Inside a router spindle, something must press the front bearings' outer rings forward against their shoulder and hold them there.

Take the inner end face of the steel bearing seat as datum. Its bore is 47 H6, and the rearmost outer ring (47 outside, 41 inside its shoulder) lies 2 mm down that bore. The pack holds two bearings, each of which may be 0.25 under width. The seat has six M4 threads on a 56 circle, 8 deep. Through the middle runs a shaft collar, 30 across, at up to 24,000 rpm; grease should stay on the bearing's side. Once bolted to the seat, the part slides into a 66.5 housing bore.

The cutter can push the bearings back against this part with 300 N. 4,000 a year.

A plain ring does this, turned from 6061-T6 tube and drilled; the load is too small to need steel. Six M4 screws at 1 N m give roughly 6 × 1,250 N = 7.5 kN, far above the 300 N from the cutter.

The flange must never touch the seat, or the rings would be loose. The spigot is 2.8 long and the ring lies 2 deep, so 0.8 stays open under the flange. Two bearings at their narrowest use 0.5 of it.

The spigot is 46.96 across to enter the bore freely, and hollow to 41, so it presses only on the outer ring. Further back the bore narrows to 30.6. That leaves 0.3 round the collar, a close gap that holds grease without rubbing.

The flange is 64 across and 5 thick, which passes the housing with 1.25 to spare all round.

CAD program (build123d, mm):

```python
"""Bearing cap. z = 0 is the flange's front face, 0.8 behind the seat's inner end face; +z points forward, into the seat's bore."""

from build123d import *

CLEAR = {3: 3.4, 4: 4.5, 5: 5.5}  # clearance holes
BREAK = 0.5  # chamfer on turned edges
LENGTH = 197
FRONT_BEARING = F_BORE, F_INNER, F_OUTER, F_OD, F_WIDTH = 25, 32, 41, 47, 12  # 7005
SPACER, SLIP = 16, 0.04
NOSE_L = 45
SPIGOT_L = 5
LIP = 4
MAZE_L = 4
MAZE_GAP = 0.3
PAIR_END = LENGTH + NOSE_L - MAZE_L - LIP
PAIR_AT = PAIR_END - 2 * F_WIDTH - SPACER
CAP_D, CAP_T, CAP_GAP = 64, 5, 0.8  # the gap lets the cap clamp outer rings that are each 0.25 under width
CAP_SCREWS = 6
CAP_CIRCLE = 56
CAP_AT = LENGTH - SPIGOT_L - CAP_GAP
CAP_SPIGOT = PAIR_AT - CAP_AT
COLLAR_D = 30


def turned(outline, mode=Mode.ADD):
    """Revolves an outline of (diameter, z) about z."""
    with BuildSketch(Plane.XZ) as half:
        Polygon(*[(d / 2, z) for d, z in outline], align=None)
    revolve(half.sketch, Axis.Z, mode=mode)


with BuildPart() as cap:
    turned([(COLLAR_D + 2 * MAZE_GAP, -CAP_T), (CAP_D - 2 * BREAK, -CAP_T), (CAP_D, BREAK - CAP_T), (CAP_D, 0), (F_OD - SLIP, 0),
            (F_OD - SLIP, CAP_SPIGOT - BREAK), (F_OD - SLIP - 2 * BREAK, CAP_SPIGOT), (F_OUTER, CAP_SPIGOT), (F_OUTER, 1), (COLLAR_D + 2 * MAZE_GAP, 1)])
    with PolarLocations(CAP_CIRCLE / 2, CAP_SCREWS):
        Hole(CLEAR[4] / 2)

result = cap.part
```
